- Visible skin of a prosthetic left hand and forearm, and their outer barrier against rain and dirt.
- Hand size 7¾, about 197 mm round the knuckles, with a natural look from close by.
- Datum: the wrist joint.
- Soft hand inside it: 54 × 69 mm across at 41 mm toward the fingers, 44 × 76 mm at 79 mm, tips near 140 mm.
- Forearm inside it: 47 mm round at the wrist, growing to about 84 mm at 196 mm toward the elbow, where the glove may end. A 4.5 mm cable housing emerges on its palm side over the last 75 mm.
- Fingers swing 30° and the thumb 24°, a million times. The wrist turns 90° each way.
- Thumb and two fingertips press together when shut.
- It is drawn on over the hand, and replaced when worn.
- 300 a year, plus spares.

Fitting decides the material. The wrist is about 148 mm round inside, and the soft hand must pass through it with its thumb, about 230 mm round, a stretch of over a half. Silicone takes that and returns, and it stays supple for the bending at the knuckles.

The wall is 1.4 mm. A thicker one would add to the effort of every grip. The lines of the palm are cut only 0.3 mm deep, so that they don't start tears. At the bottom of the clefts between the fingers the inside is set deeper, so the wall keeps its thickness where it folds.

Nails, finger creases and palm lines are moulded in. The pads of thumb, index and middle finger are flattened where they meet, and stand 0.5 mm apart, so that the mould can part them.

The sleeve follows the forearm with 0.1 mm of play. It has a raised ridge over the cable housing, and is cut off square at 196 mm.

The part in build123d (millimetres):

```python
"""Glove. Cosmetic glove, size 7 3/4, with nails, creases and lines; its sleeve is cut off square.

The sizes below count from the wrist joint: x toward the elbow, +y to the back of the hand, +z to the little finger.
The finished part is moved. Its origin lies between thumb and index finger, 76 mm from the wrist joint toward the fingers
and 8.2 toward the palm, and its x is turned 22 degrees toward the back of the hand."""

import math
from build123d import *

LINE_ANGLE = 198  # round the arm, from +y toward +z
GLOVE_WALL = 1.4  # 1 or more is left under its creases and lines
GLOVE_PLAY = 0.1
WEB_EXTRA, WEB_EDGE_EXTRA, THUMB_WEB_EXTRA, CREASE_EXTRA = 3.5, 1, 0.9, 0.6
FOLD_WALL = 2  # the web extras are shares of the wall, and count up to this wall
WRIST_GAP = 0.7  # from the wrist joint to the forearm's end
GLOVE_EDGE = 196
CUFF_X = -9  # where the inner hand's round cuff begins
FOREARM = [(WRIST_GAP, -23.5, 23.5, -23.5, 23.5, 0), (12, -23.5, 24, -23.5, 24, 0), (35, -25, 27, -25, 27, 0), (65, -28, 30, -28, 30, 0),
           (92, -30, 33, -31, 33, 0), (122, -33, 37, -34, 37, 3), (160, -37, 41, -38, 41, 6.5), (GLOVE_EDGE, -40, 44, -41, 43, 6.5)]
PALM = [(-20, -28, 25, -30, 26, 2.1, 0), (-41, -27, 30, -38, 34, 2.4, 1), (-64, -22, 36, -40, 39, 2.6, 2), (-79, -11, 36, -41, 38, 2.9, 1), (-86, 6, 34, -40, 37, 3.5, 0)]
WEB_X = -95
FINGERS = {
    "index": (-28.5, -27.5, [(-102, 16, 10), (-117, 11, 9.5), (-132, -9, 8.5), (-135, -27, 7.5)]),
    "middle": (-9.5, -10.5, [(-103, 17, 10), (-118, 12, 9.5), (-132, -9, 8.5), (-135, -27, 7.5)]),
    "ring": (9.5, 7.5, [(-102, 18, 9.5), (-120, 14, 9), (-132, -6, 8), (-130, -21, 7.5)]),
    "little": (27.5, 25.5, [(-101, 22, 9), (-117, 17, 8.5), (-125, -1, 7.5), (-121, -14, 6.5)]),
}
FINGER_HALF_WIDTH = 8.4
THUMB_Z = -19
THUMB = [(-59, -23, 46, 22, 18, 0), (-72, -26.5, 28, 14, 15, 0), (-83, -31, 14, 10.5, 12, 0), (-96, -34, 10, 9.5, 10.5, 5), (-109, -35, 5, 10, 11, 15),
         (-119, -36, 3, 9.5, 11.5, 15), (-129, -36, 3, 8, 11.5, 12), (-137, -37, 3, 6.5, 10.5, 12)]
CREASE = 1.5
PALM_LINES = [[(-80, 34), (-79, 24), (-81.5, 12), (-85, 2), (-86, -6)], [(-60, 29), (-64.5, 20), (-70, 6)], [(-61, 20), (-56, 15.5), (-48, 13), (-37, 11), (-25, 9.5)]]
ROOT_LINE_X, ROOT_LINE_LENGTH = -99, 11  # a line across the root of each finger
THUMB_WRINKLE = [(-84, -29), (-81.5, -33), (-77, -36.5)]  # over the thumb's middle joint, in x and y
PALM_LINE_RADIUS, PALM_LINE_DEPTH = 1, 0.3
NAIL_RISE = 0.8
NAIL_OVERHANG = 2.5
PINCH_GAP = 0.5  # between the flat pads as moulded, where a steel leaf lies in the mould; the hand is set to close it
HAND_PLATE_D = 45
BOW_KNEE_X = {"ring": -89, "little": -91}
BOW_BORES = (5, 3.4, 2.4, 1.4)  # for the soft hand inside; not used for the glove
GRIP_AT, GRIP_ANGLE = (-76, -8.2), 22


class Net:
    """The control net of a smooth skin: rings of points joined by quads, which may branch. Each quad gives one bicubic face."""

    def __init__(self):
        self.points, self.quads = [], []

    def ring(self, points):
        self.points += points
        return list(range(len(self.points) - len(points), len(self.points)))

    def grow(self, loop, sections):
        """Lofts on from a loop through the sections, and gives all the rings."""
        rings = [loop]
        for points in sections:
            a, b = rings[-1], self.ring(points)
            self.quads += [(a[k - 1], a[k], b[k], b[k - 1]) for k in range(len(a))]
            rings.append(b)
        return rings

    def cut_out(self, rings, first, last):
        """Opens the skin between these rings, from column first to last, and gives the loop round the opening."""
        inside = {r[k] for r in rings for k in range(first, last + 1)}
        self.quads = [q for q in self.quads if not inside.issuperset(q)]
        return rings[0][first:last] + [r[last] for r in rings[:-1]] + rings[-1][last:first:-1] + [r[first] for r in rings[:0:-1]]

    def cap(self, loop, crown):
        """Closes a loop with a dome that rises by the vector crown."""
        n, p, grid = len(loop) // 4, self.points, {}
        for k in range(n):
            grid.update({(k, 0): loop[k], (n, k): loop[n + k], (n - k, n): loop[2 * n + k], (0, n - k): loop[3 * n + k]})
        for i in range(1, n):
            for j in range(1, n):
                s, t = i / n, j / n
                edges = p[grid[0, j]] * (1 - s) + p[grid[n, j]] * s + p[grid[i, 0]] * (1 - t) + p[grid[i, n]] * t
                corners = (p[grid[0, 0]] * (1 - s) + p[grid[n, 0]] * s) * (1 - t) + (p[grid[0, n]] * (1 - s) + p[grid[n, n]] * s) * t
                grid[i, j], = self.ring([edges - corners + crown * math.sqrt(16 * s * (1 - s) * t * (1 - t))])
        self.quads += [(grid[i, j], grid[i + 1, j], grid[i + 1, j + 1], grid[i, j + 1]) for i in range(n) for j in range(n)]

    def normals(self):
        """The inward normal at each point."""
        p, sums = self.points, {}
        for q in self.quads:
            normal = (p[q[2]] - p[q[0]]).cross(p[q[3]] - p[q[1]]).normalized()
            for k in q:
                sums[k] = sums.get(k, Vector()) + normal
        return {k: v.normalized() for k, v in sums.items()}

    def inset(self, points, wall, rim=()):
        """Moves these points inward by a wall; those of the rim stay in their plane."""
        inward = self.normals()
        for k in set(points) & set(inward):
            self.points[k] += Vector(0 if k in rim else inward[k].X, inward[k].Y, inward[k].Z).normalized() * wall

    def poles(self):
        """Four by four Bezier poles for each quad, and four for each open edge."""
        p, turns = self.points, [q[k:] + q[:k] for q in self.quads for k in range(4)]
        sides, fans = {t[:2] for t in turns}, {}
        after = {a: b for a, b in sides if (b, a) not in sides}
        before = {b: a for a, b in after.items()}
        for t in turns:
            fans.setdefault(t[0], []).append(t[:2])
        weight = {a: 4 if a in after else len(fan) for a, fan in fans.items()}
        left = {(a, b): (p[a] * weight[a] + (p[b] + p[d]) * 2 + p[c]) / (weight[a] + 5) for a, b, c, d in turns}
        right = {(a, d): left[a, b] for a, b, c, d in turns}
        corner = {a: (p[a] * 4 + p[after[a]] + p[before[a]]) / 6 if a in after else sum((left[s] for s in fan), Vector()) / len(fan) for a, fan in fans.items()}

        def edge(a, b):
            return (left[a, b] + right[a, b]) / 2 if (a, b) in left and (a, b) in right else (p[a] * 2 + p[b]) / 3

        patches = [[[corner[a], edge(a, d), edge(d, a), corner[d]], [edge(a, b), left[a, b], left[d, a], edge(d, c)],
                    [edge(b, a), left[b, c], left[c, d], edge(c, d)], [corner[b], edge(b, c), edge(c, b), corner[c]]] for a, b, c, d in self.quads]
        return patches, [[corner[a], edge(a, b), edge(b, a), corner[b]] for a, b in after.items()]


def skin_solid(*nets):
    """The solid that these skins bound, closed by a flat face where they are open."""
    faces, rim = [], []
    for net in nets:
        patches, open_edges = net.poles()
        faces += [Face.make_bezier_surface(poles) for poles in patches]
        rim += [Edge.make_bezier(*poles) for poles in open_edges]
    if rim:
        outer, *inner = sorted(Wire.combine(rim), key=lambda wire: -wire.length)
        faces.append(Face(outer, inner))
    return Solid(Shell(faces))


def swell(count):
    """A smooth ring of so many control points comes out smaller than they stand, by this factor."""
    return 3 / (2 + math.cos(2 * math.pi / count))


def arm_ring(x, y0, y1, z0, z1, fullness=2, hollow=0, ridge=0):
    """Twenty points round the arm, the fifth on the back of the hand. A ridge (or dent) lies along the cable housing."""
    points = []
    for k in range(20):
        angle = 18 * (k - 4)
        u, v = math.cos(math.radians(angle)), math.sin(math.radians(angle))
        r = swell(20) / (abs(u) ** fullness + abs(v) ** fullness) ** (1 / fullness)
        lift = ridge * {0: 1.2, 18: 0.6, 36: 0.1}.get(abs(angle - LINE_ANGLE), 0)
        points.append(Vector(x, (y0 + y1) / 2 + ((y1 - y0) / 2 * r + lift) * u + hollow * max(-u, 0) ** 8, (z0 + z1) / 2 + ((z1 - z0) / 2 * r + lift) * v))
    return points


def grown(row, by):
    x, y0, y1, z0, z1 = row[:5]
    return x, y0 - by, y1 + by, z0 - by, z1 + by


def digit_ring(centre, heading, back, pad, width, count=8, roll=0):
    """A section of a finger or thumb. Heading 0 points along -x and 90 along -y; back and pad are its half thicknesses."""
    ahead = Vector(-math.cos(math.radians(heading)), -math.sin(math.radians(heading)), 0)
    side = Vector(0, 0, 1).rotate(Axis((0, 0, 0), ahead), roll)
    turns = [math.radians(360 * k / count - 45) for k in range(count)]
    return [Vector(centre) + (ahead.cross(side) * math.cos(t) * (back if math.cos(t) > 0 else pad) + side * math.sin(t) * width) * swell(count) for t in turns]


def bones(name):
    """A finger's joints, the directions of its three bones, and their headings."""
    z_root, z_tip, joints = FINGERS[name]
    spots = [Vector(x, y, z_root + (z_tip - z_root) * k / 3) for k, (x, y, _) in enumerate(joints)]
    ways = [(b - a).normalized() for a, b in zip(spots, spots[1:])]
    return spots, ways, [math.degrees(math.atan2(-w.Y, -w.X)) for w in ways]


def finger_rings(name, wall, crease):
    spots, ways, headings = bones(name)
    r = [joint[2] - wall for joint in FINGERS[name][2]]
    w = [min(v + 0.3, FINGER_HALF_WIDTH - wall) for v in r]
    rows = [(spots[0], headings[0] / 2, r[0], r[0] - crease / 2, w[0]),
            (spots[0] + ways[0] * 3, headings[0], r[0], r[0] + crease / 5, w[0])]
    for k, step in ((1, 3.5), (2, 2.5)):
        bend = (headings[k] - headings[k - 1]) / 2
        rows += [(spots[k] - ways[k - 1] * step, headings[k - 1] + bend * 0.4, r[k], r[k] + crease / 5, w[k]),
                 (spots[k], headings[k - 1] + bend, r[k], r[k] - crease - CREASE_EXTRA * wall, w[k] - crease / 5),
                 (spots[k] + ways[k] * step, headings[k] - bend * 0.4, r[k] - 0.3, r[k] + crease / 5, w[k]),
                 ((spots[k] + spots[k + 1]) / 2, headings[k], (r[k] + r[k + 1]) / 2 - 0.3, (r[k] + r[k + 1]) / 2 + 0.3, (w[k] + w[k + 1]) / 2)]
    rows += [(spots[3] - ways[2] * wall / 4, headings[2], r[3] - 0.7, r[3], w[3] - 0.3),
             (spots[3] + ways[2] * (5.5 - wall * 0.8), headings[2], r[3] - 2 + wall / 4, r[3] - 3 + wall / 3, r[3] - 2 + wall / 4)]
    return [digit_ring(*row) for row in rows]


def bow_bore_rings(name):
    """Bores in the ring and little finger of the soft hand inside; not used for the glove."""
    spots, ways, headings = bones(name)
    rows = [(spots[0], headings[0] / 2, BOW_BORES[0])]
    for k, (way, heading) in enumerate(zip(ways, headings)):
        rows += [(spots[k] + way * 4, heading, BOW_BORES[k] * 0.7 + BOW_BORES[k + 1] * 0.3), (spots[k + 1] - way * 2 * (k < 2), heading, BOW_BORES[k + 1])]
    return [digit_ring(spot, heading, r, r, r) for spot, heading, r in rows]


def thumb_rings(wall):
    cuts = [0, 0] + [wall] * 5 + [wall * 0.7]
    return [digit_ring((x + wall * 0.8 * (x == THUMB[-1][0]), y, THUMB_Z), heading, t - cut, t - cut, w - cut, 12, 180 + roll)
            for (x, y, heading, t, w, roll), cut in zip(THUMB, cuts)]


def close_digit(net, name, tube, wall):
    """Closes a digit's end, and flattens its pad where it meets the others. Gives the way that it points."""
    if name == "thumb":
        ahead, crown, side, pad = Vector(-1, 0, 0), 3.5, -1, tube[-2][6:11] + tube[-1][6:11]
    else:
        ahead, crown, side, pad = bones(name)[1][2], 2.5, 1, [] if name in BOW_KNEE_X else tube[-2][4:7] + tube[-1][3:]
    first, across = len(net.points), Plane(GRIP).y_dir * side
    net.cap(tube[-1], ahead * (crown - wall / 4))
    for k in [*tube[-2], *tube[-1], *range(first, len(net.points))]:
        beyond = max(wall, PINCH_GAP / 2) - (net.points[k] - GRIP.position).dot(across)
        net.points[k] += across * (beyond if k in pad else max(beyond, 0))
    return ahead


def web_rings():
    """The section where the palm divides, and the three points at the bottom of the clefts between the fingers."""
    roots = [(z, *joints[0][1:]) for z, _, joints in FINGERS.values()]
    back, front, middle = [], [], []
    for k in range(9):
        z, y, r = (sum(v) / 2 for v in zip(roots[min(k // 2, 3)], roots[max((k - 1) // 2, 0)]))
        out = {0: -1, 8: 1}.get(k, 0)
        back.append(Vector(WEB_X, y + 2 + r * (1.2 if k % 2 else 0.9), z + out * r * 0.85))
        front.append(Vector(WEB_X + 1, y + 1 - r * (1.2 if k % 2 else 0.85), z + out * r * 0.85))
        middle.append(Vector(WEB_X - 2 + 2 * abs(out), y + 1, z + out * r * 1.1))
    return back + middle[8:] + front[::-1] + middle[:1], middle[2:8:2]


def add_nail(net, rings, columns, ahead):
    """Raises the last quads on the back of a digit into a nail, whose free edge stands over the tip."""
    inward, block = net.normals(), [ring[:columns + 1] for ring in rings]
    centre = sum((net.points[k] for row in block for k in row), Vector()) / (len(block) * (columns + 1))
    forward = {k: max(i - 1, 0) for i, row in enumerate(block) for k in row}

    def spot(k, size, rise, overhang):
        return centre + (net.points[k] - centre) * size - inward[k] * (rise + (1 - size) * 1.5) + ahead * overhang * forward[k]

    loop = net.cut_out(rings, 0, columns)
    edge = net.grow(loop, [[spot(k, 0.88, -0.2, 0) for k in loop], [spot(k, 0.88, NAIL_RISE * 0.7, NAIL_OVERHANG) for k in loop]])[-1]
    top = net.grow(edge, [[spot(k, 0.78, NAIL_RISE * 1.2, NAIL_OVERHANG) for k in loop]])[-1]
    new = dict(zip(loop, top)) | {k: net.ring([spot(k, 0.8, NAIL_RISE, 0)])[0] for k in forward if k not in loop}
    net.quads += [(new[a[k]], new[a[k + 1]], new[b[k + 1]], new[b[k]]) for a, b in zip(block, block[1:]) for k in range(columns)]


def hand_net(sleeve, wall=0, hollow=False):
    """The hand's skin from the rings of its sleeve on, lying a wall under the glove's outside. The hollow is that of the soft hand inside, and is not used for the glove."""
    net = Net()
    ring, clefts = web_rings()
    rings = net.grow(net.ring(sleeve[0]), sleeve[1:] + [arm_ring(*row) for row in PALM] + [ring])
    web = rings[-1]
    between = [web[19], *net.ring(clefts), web[9]]
    thumb = thumb_rings(wall)
    ball = net.grow(net.cut_out(rings[-6:-2], 14, 17), thumb[:2])
    palm = range(len(net.points))
    tubes = {"thumb": net.grow(ball[-1], thumb[2:])}
    for k, name in enumerate(FINGERS):
        root = web[2 * k:2 * k + 3] + [between[k + 1]] + web[16 - 2 * k:19 - 2 * k] + [between[k]]
        tubes[name] = net.grow(root, bow_bore_rings(name) if hollow and name in BOW_KNEE_X else finger_rings(name, wall, 0 if hollow else CREASE))
    aheads = {name: close_digit(net, name, tube, wall) for name, tube in tubes.items()}
    net.inset(palm, wall, rings[0])
    fold = min(wall, FOLD_WALL)
    for k in between[1:-1]:
        net.points[k] += Vector(WEB_EXTRA * fold, 0, 0)
    net.inset(web[2:8:2] + web[12:18:2], WEB_EDGE_EXTRA * fold)
    net.inset(ball[1][6:11] + ball[2][6:11], THUMB_WEB_EXTRA * (fold - FOLD_WALL))  # outward, to leave room inside the soft hand
    if not wall:
        for name, tube in tubes.items():
            add_nail(net, tube[-3:], len(tube[-1]) // 4, aheads[name])
    return net


def glove_net(wall=0):
    rows = [(CUFF_X, *FOREARM[0][1:])] + FOREARM
    return hand_net([arm_ring(*grown(row, GLOVE_WALL + GLOVE_PLAY), ridge=row[5]) for row in rows[::-1]], wall)


GRIP = Pos(*GRIP_AT) * Rot(0, 0, GRIP_ANGLE)


def bent_rod(path, d):
    with BuildPart() as rod:
        with BuildSketch(Plane(path @ 0, z_dir=path % 0)):
            Circle(d / 2)
        sweep(path=path)
    return rod.part


def lined(skin):
    """Cuts the lines of the palm, the fingers' roots and the thumb into a skin; they run out at both ends."""
    lines = [([(x, -HAND_PLATE_D, z) for x, z in line], Axis.Y) for line in PALM_LINES]
    lines += [([(ROOT_LINE_X, 0, z + side * ROOT_LINE_LENGTH / 2) for side in (-1, 1)], Axis.Y) for z, *_ in FINGERS.values()]
    lines.append(([(x, y, 0) for x, y in THUMB_WRINKLE], Axis.Z))
    lifts, grooves = [PALM_LINE_RADIUS + PALM_LINE_DEPTH * (1 if k in (0, 8) else -1) for k in range(9)], []
    for points, onto in lines:
        plan = Edge.make_spline([Vector(p) for p in points])
        starts = [plan @ (k / 8) for k in range(9)]
        spots = [min(skin.find_intersection_points(Axis(p, onto.direction)), key=lambda hit: (hit[0] - p).length) for p in starts]
        grooves.append(bent_rod(Edge.make_spline([spot + normal * lift for (spot, normal), lift in zip(spots, lifts)]), 2 * PALM_LINE_RADIUS))
    with BuildPart() as part:
        add(skin, clean=False)
        add(grooves, mode=Mode.SUBTRACT, clean=False)
    return part.part


with BuildPart() as glove, Locations(GRIP.inverse()):
    add(lined(skin_solid(glove_net(), glove_net(GLOVE_WALL))), clean=False)

result = glove.part
```
